A robot car needs a top platform for its electronics. Positions are in mm from the middle of the six pillars under it, x left, y rear.

1. Pillars below, M3: (±42.5, ±97.5), (±37.5, 0). An antenna mast stands over the rear two, on M3 studs that pass through the platform.
2. Controller pillars, M3: (21, 26.5), (-31, 21.4), (-31, -6.6), (19.8, -21.8). Leads rise from below just before and behind the controller.
3. Battery box, M3: x = ±22, y = 48 and 79.
4. A servo, 22.8 x 12.2, drops in from above, centred at (0, -68.3), long side along y. Its M2 ear screws are at y = -82.2 and -54.4. A fixed lead, 3.6 wide and 1.2 thick, leaves its rear end.
5. Modules, M3: (±19.5, -88.5), (±35.5, -88.5), (±35.5, -46), (±35.5, -62). Their solder tails stand 1.2 proud near (±27.5, -82.9), (±27.5, -100), (±29.9, -54) and (±46, -54).
6. A hand leans on it with 50 N.
7. 5,000 a year, used dry.
8. Wheels turn beside it, with their inner faces at x = ±60.5 and their tops 2 above its underside.

Everything here bolts to one plane, so a laser-cut sheet of 2.5 mm black acrylic does the job without tooling.

The worst place for the hand is beside an opening for the leads, 37 mm from the middle pillars in a span of 97.5 mm: 50 x 37 x 60.5 / 97.5 = 1,148 N mm. Only 66 mm of width is left there, which gives about 17 MPa against some 65 for acrylic.

The servo sets the one awkward opening. Body and lead together need 24.0 mm, but a window that long would take bearing area from both ears. I make it 23.2 x 12.7 mm and add a notch 4.4 mm wide and 1.2 mm deep at the rear, for a way of 24.4 mm. The notch opens into the rear screw's hole, so the nut there has less to bear on and is tightened lightly.

Two 20 mm openings pass the leads. Slots 2.5 mm wide take the solder tails, so the modules sit flat.

The model, in CadQuery:

```python
"""Upper deck."""

import math
import cadquery as cq

SHEET = 2.5  # black acrylic
CORNER_X, CORNER_Y, WAIST_X = 42.5, 97.5, 37.5  # pillars
M3_HOLE, M2_HOLE = 3.2, 2.2
DECK_EDGE = [(43.5, -110, 8), (55.5, -69, 10), (55.5, -57, 3), (43, -42, 3), (43, 42, 3), (55.5, 56, 3), (55.5, 69, 10), (46.5, 103.5, 3), (39.5, 103.5, 3), (34.5, 97.5, 2)]  # x, y, corner radius
CABLE_HOLE, CABLE_HOLE_Y = 20, 37
END_SLOT, END_SLOT_X, END_SLOT_Y = (11, 3), 23, (-105, 92)
PEG_HOLE, PEG_HOLES = 6, [(0, -102), (-45, -73), (45, -73)]
PAN_Y = -63
SERVO = (22.8, 12.2)
SERVO_PITCH = 27.8
SERVO_AXIS = 6.1
SERVO_WINDOW = (SERVO[1] + 0.5, SERVO[0] + 0.4)  # in the upper deck
SERVO_NOTCH_W, SERVO_NOTCH_L = 4.4, 1.2  # in the window's rear end, under the ear: the servo's lead passes here as it goes in
PITCH = 2.54
MODULE_HOLES = 16
MODULE_HEADER = -5.6
LED_AT, BUZZER_AT, IR_AT = 11.5, 11, 13.5
LED_X, LED_Y, SIDE_X, SIDE_Y = 27.5, -88.5, 35.5, -54
BUZZER_LEGS = 7.6
BUZZER_TURN, IR_CRANK = 50, 3.5  # the buzzer's legs lie along the deck's edge, the receiver's are bent inward, clear of it
TAIL_WINDOW = 2.5
UNO_HOLES = [(13.97, 2.54), (66.04, 7.62), (66.04, 35.56), (15.24, 50.8)]  # each has a pillar under it; the board rests on the last without a screw
UNO_CORNER = (35, 29)
PORTS = {"left led": 3, "right led": 3, "infrared": 3, "buzzer": 3}  # the number of header pins
BATTERY_Y = 63.5
BATTERY_SCREWS = (44, 31)


def polar(radius, angle):
    return radius * math.cos(math.radians(angle)), radius * math.sin(math.radians(angle))


def both_sides(points):
    """The points, and their mirror images across x = 0."""
    return [(side * x, *rest) for side in (1, -1) for x, *rest in points]


def rounded_outline(corners):
    """A plate from corners (x, y, radius) of its half at +x."""
    whole = [*corners, *[(-x, y, r) for x, y, r in reversed(corners)]]
    plate = cq.Workplane("XY").polyline([(x, y) for x, y, _ in whole]).close().extrude(SHEET)
    for x, y, radius in whole:
        plate = plate.edges(cq.selectors.NearestToPointSelector((x, y, SHEET / 2))).fillet(radius)
    return plate


def across(points):
    """The points, and their mirror images across y = 0."""
    return [(x, side * y) for x, y in points for side in (1, -1)]


PILLARS = both_sides([(CORNER_X, -CORNER_Y), (WAIST_X, 0)]) + both_sides([(CORNER_X, CORNER_Y)])  # the last two carry the mast
BOARD_PILLARS = [(UNO_CORNER[0] - u, UNO_CORNER[1] - v) for u, v in UNO_HOLES]
BATTERY_HOLES = [(x, BATTERY_Y + y) for x, y in across(both_sides([(BATTERY_SCREWS[0] / 2, BATTERY_SCREWS[1] / 2)]))]
SERVO_MIDDLE = SERVO_AXIS - SERVO[0] / 2
SERVO_HOLES = [(0, PAN_Y + SERVO_MIDDLE + k * SERVO_PITCH / 2) for k in (-1, 1)]
MODULES = {"left led": cq.Location((LED_X, LED_Y, 0), (0, 0, -90)), "right led": cq.Location((-LED_X, LED_Y, 0), (0, 0, -90)),
           "infrared": cq.Location((SIDE_X, SIDE_Y, 0)), "buzzer": cq.Location((-SIDE_X, SIDE_Y, 0), (0, 0, 180))}
MODULE_SCREWS = across([(0, MODULE_HOLES / 2)])
DEVICE_LEGS = {"led": [(LED_AT, k * PITCH / 2) for k in (-1, 1)], "infrared": [(IR_AT - IR_CRANK, k * PITCH) for k in (-1, 0, 1)],
               "buzzer": [(BUZZER_AT + x, y) for x, y in (polar(k * BUZZER_LEGS / 2, BUZZER_TURN) for k in (-1, 1))]}


def row(pins, x=0, y=0, along=(1, 0)):
    """The pins of a header about its middle."""
    return [(x + along[0] * (k - (pins - 1) / 2) * PITCH, y + along[1] * (k - (pins - 1) / 2) * PITCH) for k in range(pins)]


def cut_holes(plate, diameter, points):
    return plate.cut(cq.Workplane("XY").pushPoints(points).circle(diameter / 2).extrude(SHEET))


def cut_windows(plate, width, length, radius, points):
    """Rectangular openings with rounded corners."""
    return plate.cut(cq.Workplane("XY").pushPoints(points).rect(width, length).extrude(SHEET).edges("|Z").fillet(radius))


def on_plan(place, points):
    return [(place * cq.Location((x, y, 0))).toTuple()[0][:2] for x, y in points]


def deck_blank():
    """The outline, with pillar holes, cable openings, end slots and the controller's holes."""
    blank = rounded_outline(DECK_EDGE)
    blank = cut_holes(blank, M3_HOLE, PILLARS + BOARD_PILLARS)
    blank = cut_holes(blank, CABLE_HOLE, across([(0, CABLE_HOLE_Y)]))
    return cut_windows(blank, *END_SLOT, 0.5, both_sides([(END_SLOT_X, y) for y in END_SLOT_Y]))


def cut_module_seat(plate, module, legs):
    """Two screw holes, and windows for the solder tails under a module."""
    place = MODULES[module]
    plate = cut_holes(plate, M3_HOLE, on_plan(place, MODULE_SCREWS))
    for tails in (row(PORTS[module], MODULE_HEADER, 0, (0, 1)), legs):
        (x0, y0), (x1, y1) = on_plan(place, [tails[0], tails[-1]])
        window = (
            cq.Workplane("XY")
            .center((x0 + x1) / 2, (y0 + y1) / 2)
            .slot2D(math.hypot(x1 - x0, y1 - y0) + TAIL_WINDOW, TAIL_WINDOW, math.degrees(math.atan2(y1 - y0, x1 - x0)))
            .extrude(SHEET)
        )
        plate = plate.cut(window)
    return plate


deck = deck_blank()
deck = cut_holes(deck, M3_HOLE, BATTERY_HOLES)
deck = cut_holes(deck, PEG_HOLE, PEG_HOLES)

# window for a 9 g servo
deck = cut_windows(deck, *SERVO_WINDOW, 0.4, [(0, PAN_Y + SERVO_MIDDLE)])
deck = cut_windows(deck, SERVO_NOTCH_W, 2 * SERVO_NOTCH_L, 0.4, [(0, PAN_Y + SERVO_MIDDLE + SERVO_WINDOW[1] / 2)])
deck = cut_holes(deck, M2_HOLE, SERVO_HOLES[:1])
# the rear screw's hole opens into the notch
deck = deck.cut(
    cq.Workplane("XY")
    .center(0, SERVO_HOLES[1][1] - M2_HOLE / 2)
    .slot2D(2 * M2_HOLE, M2_HOLE, 90)
    .extrude(SHEET)
)

for module in MODULES:
    deck = cut_module_seat(deck, module, DEVICE_LEGS[module.split()[-1]])

result = deck
```
